A worm gearbox that raises a loader's mast stands on a plate above the carriage deck, and a pair of these supports carries the plate. The plate's underside is 128.5 mm above the deck, and it reaches from 15 mm in front of the deck's front edge to 215 mm behind it. The supports' middle planes run front to back, 132 mm apart. The gearbox screws are driven from below, between them, through 20 mm holes centred 45 mm either side of the middle. The rack loads the pinion with 4.4 kN vertically, 40 mm outside one support and 40 mm behind the deck's front edge, and 1.6 kN front to back, 230 mm above the deck. More than 240 mm behind the front edge, a fixed shaft passes 9 mm over the deck. Make 200 a year.

Tooth mesh depends on this pedestal standing still, so I use plain upright plates that take the front-to-back force in their own plane. Each is a rectangle of 12 mm S235, 190 mm long and 128.5 mm high, laser-cut and welded to deck and top plate.

The vertical force lies outside the pair, so the nearer plate carries 4.4 x 172 / 132 = 5.7 kN. Over 12 x 190 mm that is 2.5 MPa, and since it acts 55 mm in front of the plate's middle, bending adds 4.4 MPa. Its share of the front-to-back force is 1.6 x 172 / 132 = 2.1 kN, which bends it with about 480 N m at the deck, or 6.6 MPa.

The length starts at the deck's front edge and stops 50 mm short of where the shaft passes. With 12 mm plates, 120 mm stays open between them, which clears the driver holes by 5 mm on each side. Tumbling breaks the edges before welding.

The model, in FreeCAD:

```python
"""Pedestal cheek."""

import FreeCAD as App
import Part
from FreeCAD import Vector

SKIM = 0.5  # milled off the seats of rails and blocks after welding
TOP = 2200
TUBE_H = 160
UNDER = TOP - TUBE_H
HANGER_BAR = (920, 60, 12)
FRAME_PAD = (320, 50, 12)
SUB_TOP = UNDER - FRAME_PAD[2] - HANGER_BAR[2]
PAD_T = 15
RAIL_Z = SUB_TOP + PAD_T
GUIDES = {25: (23, 22, 6, 9, 48, 84, 40, 5.5, 35, 35), 20: (20, 17.5, 5, 8.5, 44, 77, 30, 4.6, 32, 36)}
DECK_Z, DECK_T, DECK_Y = RAIL_Z + GUIDES[25][6] - SKIM, 20, (595, 930)
DECK_TOP = DECK_Z + DECK_T
APRON = (175, 15, 269)
APRON_Z = 1950
PEDESTAL_TOP, PEDESTAL_T = APRON_Z + APRON[2] + 15, 15
DECK_LOW_Y = 785  # behind this, the deck carries nothing low: it passes under the cross shaft


def extent(span):
    return span[1] - span[0]


def both(size):
    return -size / 2, size / 2


def block(x, y, z):
    """A block between three pairs of faces."""
    return Part.makeBox(extent(x), extent(y), extent(z), Vector(x[0], y[0], z[0]))


cheek = block(both(12), (0, DECK_LOW_Y - DECK_Y[0]), (0, PEDESTAL_TOP - PEDESTAL_T - DECK_TOP))

result = cheek
Part.show(result)
```
